At the shoulder of a massage robot's arm, a cap closes the opening through which fitters reach a drive's circuit board and plugs, which stand up to 22 mm above the casting's rim. The rim is flat round a 60 mm radius about the joint's axis, then slopes outward from 68 mm below the axis until it runs out in the arm's flank near 98 mm; M3 threads lie in it at 51 mm above the axis, and at 61 mm below it, 41 mm to either side. The cap must continue the casting's curved skin, bear a hand's push and be wiped clean, and it comes off for service; 200 a year.

The cap has to match a blended, sculpted skin, and no tool would be repaid at 200 a year. It is printed in PA12 powder with its dome down, then smoothed and painted white.

The wall is 2.5 mm. The dome rises up to 33 mm above the rim, and leaves at least 26 mm inside over the plugs, which stand 22 mm high. Seen from the side it is a teardrop that follows the rim down toward the arm's base. On the sloping part it stands off by 0.2 mm, so that it seats on the flat rim alone.

Three pillars of 9.6 mm carry the screws' load straight down to the rim and spare the thin dome. The M3 x 20 heads sink into 6 mm wells, with 14 mm of plastic under them and 6 mm of thread in the casting.

The part in FreeCAD (millimetres):

```python
"""Shoulder cap. Y is the joint's axis, with the flat rim at y = 60; Z points down, toward the arm's base."""

import FreeCAD as App
import Part
from FreeCAD import Vector
import math

SEAM = 2.75  # a link ends this far from the middle of its seam
CLEAR = 3.4
CAP_WALL = 2.5
R, CROWN, EDGE, LENGTH = 60, 90, 24, 215
RIM, KINK, TAIL = 60, 68, (98, 92)
CAP_SCREW, SCREWS = 20, ((0, -51), (-41, 61), (41, 61))
ROWS = ((0, 0, 48, 14, 86, 2.8), (35, 0, 51, 10, 90, 2.8), (66, 0, 53, 4, 91, 2.7),
        (90, 0, 56, -10, 91, 2.4), (120, 0, 60, -26, 92, 2.1), (150, 0, 62, -32, 92, 2))
BLEND, KINK_R, DOME = 14, 16, 4  # between barrel and tube; in a cap's rim; of a cap
WELL_D, WELL_BORE, CAP_THREAD = 9.6, 6, 6  # round a cap's screws


def eased(rows, z):
    """The row at z, on curves that pass through the rows and end level."""
    z = min(max(z, rows[0][0]), rows[-1][0])
    k = min(sum(r[0] <= z for r in rows), len(rows) - 1)
    a, b, h = rows[k - 1], rows[k], rows[k][0] - rows[k - 1][0]
    t = (z - a[0]) / h
    slope = lambda j, i: (rows[j + 1][i] - rows[j - 1][i]) / (rows[j + 1][0] - rows[j - 1][0]) if 0 < j < len(rows) - 1 else 0
    return [a[i] + (b[i] - a[i]) * t * t * (3 - 2 * t) + h * t * (1 - t) * ((1 - t) * slope(k - 1, i) - t * slope(k, i)) for i in range(1, len(a))]


def barrel_gap(radial, along):
    """How far a point lies outside a barrel with a domed, round-edged end."""
    out, up = radial - R + EDGE, along + DOME * (radial / R) ** 2 - CROWN + EDGE
    return math.hypot(max(out, 0), max(up, 0)) + min(max(out, up), 0) - EDGE


def tube_gap(x, y, z, rows):
    """How far a point lies outside the tube through the rows, which closes before its first."""
    mid, half, y0, y1, n = eased(rows, z)
    deep = (y1 - y0) / 2
    return ((abs((x - mid) / half) ** n + abs((y - y0) / deep - 1) ** n) ** (1 / n) - 1) * min(half, deep) + min(z - rows[0][0], 0) ** 2 / 40


def blended(a, b, radius):
    """Two bodies as one, with a fillet between them."""
    return min(a, b) - max(radius - abs(a - b), 0) ** 2 / (4 * radius) if radius > 0 else min(a, b)


def sections(gap, planes, count=40):
    """The body's outline in each plane (normal, distance), as rings of points."""
    def reach(start, way):
        near, far = 0, 5

        def at(s):
            p = start + way * s
            return gap(p.x, p.y, p.z)

        while at(far) < 0:
            near, far = far, far + 5
        for _ in range(16):
            half = (near + far) / 2
            near, far = (half, far) if at(half) < 0 else (near, half)
        return start + way * near

    rings, u, middle = [], Vector(1, 0, 0), Vector(0, 0, 0)
    for normal, distance in planes:
        middle = middle + normal * (distance - normal.dot(middle))
        v, spans = normal.cross(u), []
        for way in (u, v, u, v):
            a, b = reach(middle, way), reach(middle, way * -1.0)
            middle, spans = (a + b) * 0.5, [*spans[-1:], (a - b).Length]
        turns = [2 * math.pi * (k + 0.3) / count for k in range(count)]
        rings.append([reach(middle, (u * (spans[0] * math.sin(t)) + v * (spans[1] * math.cos(t))).normalize()) for t in turns])
    return rings


def fan(waist, angle):
    """The plane (normal, distance) that is turned by angle out of the pitch seam, about a line at z = waist."""
    normal = Vector(0, math.cos(math.radians(angle)), math.sin(math.radians(angle)))
    return normal, normal.dot(Vector(0, SEAM, waist))


def outline(ring):
    """A smooth closed wire of four quarters through a ring of points."""
    quarter, at = len(ring) // 4, lambda k: ring[k % len(ring)]
    way = lambda k: ((at(k + 1) - at(k - 1)) * 8 - at(k + 2) + at(k - 2)) * (1 / 12)
    edges = []
    for first in range(0, len(ring), quarter):
        points = [at(first + k) for k in range(quarter + 1)]
        ways = [way(first + k) for k in range(quarter + 1)]
        # the end tangents stay; those between them settle where the curvature is continuous
        for _ in range(30):
            for k in range(1, quarter):
                ways[k] = ((points[k + 1] - points[k - 1]) * 3 - ways[k - 1] - ways[k + 1]) * 0.25
        before = [p - w * (1 / 3) for p, w in zip(points, ways)]
        after = [p + w * (1 / 3) for p, w in zip(points, ways)]
        poles = [points[0], after[0], *[after[k] * 2 - before[k + 1] for k in range(1, quarter)], before[-1], points[-1]]
        curve = Part.BSplineCurve()
        curve.buildFromPolesMultsKnots(poles, [4] + [1] * (quarter - 1) + [4], [float(k) for k in range(quarter + 1)], False, 3)
        edges.append(curve.toShape())
    return Part.Wire(edges)


def lofted(rings, wall=0.0, past=0.0):
    """The solid through rings of points; with wall, the room inside it; past: it runs on so far at both ends."""
    last, count, moved = len(rings) - 1, len(rings[0]), []
    for i, ring in enumerate(rings):
        ahead = (ring[count // 4] - ring[0]).cross(ring[count // 2] - ring[0]).normalize()
        ahead = ahead * math.copysign(1, ahead.dot(rings[min(i + 1, last)][count // 2] - rings[max(i - 1, 0)][count // 2]))
        inward = [(ring[(k + 1) % count] - ring[k - 1]).cross(rings[i + 1][k] - rings[i - 1][k] if 0 < i < last else ahead).normalize() for k in range(count)]
        side = math.copysign(wall, inward[0].dot(ring[count // 2] - ring[0]))
        moved.append([p + n * side + ahead * (past * ((i == last) - (i == 0))) for p, n in zip(ring, inward)])
    return Part.makeLoft([outline(ring) for ring in moved], True, False, False, 8)


def link_rings():
    """Sections of a link's skin: they fan from the pitch seam round the waist, and go on up the tube."""
    gap = lambda x, y, z: blended(barrel_gap(math.hypot(x, z), y), tube_gap(x, y, z, ROWS), min(BLEND, y - SEAM))
    planes = [fan(R + 4 + (LENGTH - SEAM - R - 4) * (k / 30) ** 3.5, 90 * math.sin(min(k / 26, 1) * math.pi / 2)) for k in range(31)]
    return sections(gap, planes)


def cap_zone(ease=0.0):
    """All that lies outside a link's rim, where the cap is. ease: the cap stands so far off the sloping part, measured along Z."""
    far_y, far_z, kink = 2 * TAIL[1] - RIM, 2 * TAIL[0] - KINK - ease, KINK - ease
    side = Part.makePolygon([Vector(-90, RIM, -80), Vector(-90, far_y, -80), Vector(-90, far_y, far_z),
                             Vector(-90, RIM, kink), Vector(-90, RIM, -80)])
    zone = Part.Face(side).extrude(Vector(180, 0, 0))
    corner = [e for e in zone.Edges if e.CenterOfMass.distanceToPoint(Vector(0, RIM, kink)) < 0.01]
    return zone.makeFillet(KINK_R, corner)


def cylinders(d, y, height):
    """A cylinder along Y at each of the cap's screws."""
    return [Part.makeCylinder(d / 2, height, Vector(x, y, z), Vector(0, 1, 0)) for x, z in SCREWS]


def make_cap():
    rings = link_rings()
    room = lofted(rings, CAP_WALL, 1)
    for well in cylinders(WELL_D, RIM - 5, 60):
        room = room.cut(well)
    cap = lofted(rings).common(cap_zone(ease=0.3)).cut(room)
    floor = RIM + CAP_SCREW - CAP_THREAD
    for hole in cylinders(WELL_BORE, floor, 30) + cylinders(CLEAR, floor - CAP_SCREW, CAP_SCREW):
        cap = cap.cut(hole)
    return cap


result = make_cap()
Part.show(result)
```
